A plastic cover closes over the belt drive on a robot's wrist, and this seal keeps splashes and dust out of the joint, 1,500 a year. Measure x from the joint's axis along the wrist. The cover's edge, a wall 2.4 mm thick, is 40 mm from the centre line at x = 0 and 44 mm at x = −120. It ends square at x = −174 and in a round nose at x = 43. Nine screw pads of 6.9 mm, at (−166, 0) and at x = −30, −72, −115 and −158, ±31 mm off the line, stop the cover 1 mm above a milled aluminium face. Inside the nose sits a round reducer flange of 70 mm. Belt and pulleys need the middle free.

The pads fix the closed gap at 1 mm, so I cut the seal from 1.5 mm closed-cell foam. It is squeezed by a third, enough to fill small marks in both faces without bowing the cover.

The outer edge follows the cover's to within about half a millimetre, so hardly any foam shows. Along the sides and the rear the band is 4 mm wide, which puts about 2 mm of the cover's wall on foam even though the band is soft and never lies quite true. At the nose it widens to 7.5 mm and reaches to within 0.5 mm of the reducer's flange, which then locates it while the cover goes on.

Each screw has a 6.9 mm hole in an ear with about 3 mm of foam round it. The ears grow out of the band, so the seal stays one piece and hangs on the pads by itself. A steel-rule die cuts outline, window and holes in one stroke.

The model, in CadQuery:

```python
"""Belt cover gasket."""

import math
import cadquery as cq

FOAM = 1.5
A5_GEAR_OD = 70
NOSE = 45
COVER_PAD = 6.9
SHELL_REAR = -174
SCREWS = [(-166, 0), *[(x, s * 31) for x in (-30, -72, -115, -158) for s in (1, -1)]]


def screw_tie(x, z, half):
    """A strip from a cover's screw out to the nearest wall."""
    toward = math.copysign(90, z) if z else 0 if x > 0 else 180
    return (
        cq.Workplane("XY")
        .center((20 - half) / 2, 0)
        .rect(20 + half, 2 * half)
        .extrude(FOAM)
        .edges("|Z")
        .fillet(0.9 * half)
        .rotate((0, 0, 0), (0, 0, 1), toward)
        .translate((x, z, 0))
    )


def rim(inset, tip):
    front, middle, rear = 39.5 - inset, 44 - inset, 43.5 - inset  # half widths
    end = SHELL_REAR + 0.5 + inset
    return (
        cq.Workplane("XY")
        .moveTo(0, front)
        .lineTo(-120, middle)
        .lineTo(end, rear)
        .lineTo(end, -rear)
        .lineTo(-120, -middle)
        .lineTo(0, -front)
        .threePointArc((tip, 0), (0, front))
        .close()
        .extrude(FOAM)
    )


# A foam rim with an ear at each screw
window = rim(4, A5_GEAR_OD / 2 + 0.5)  # the A5 reducer's flange locates its nose
for x, z in SCREWS:
    window = window.cut(screw_tie(x, z, COVER_PAD / 2 + 3.1))

holes = cq.Workplane("XY").pushPoints(SCREWS).circle(COVER_PAD / 2).extrude(FOAM)

result = rim(0, NOSE - 2).cut(window).cut(holes)
```
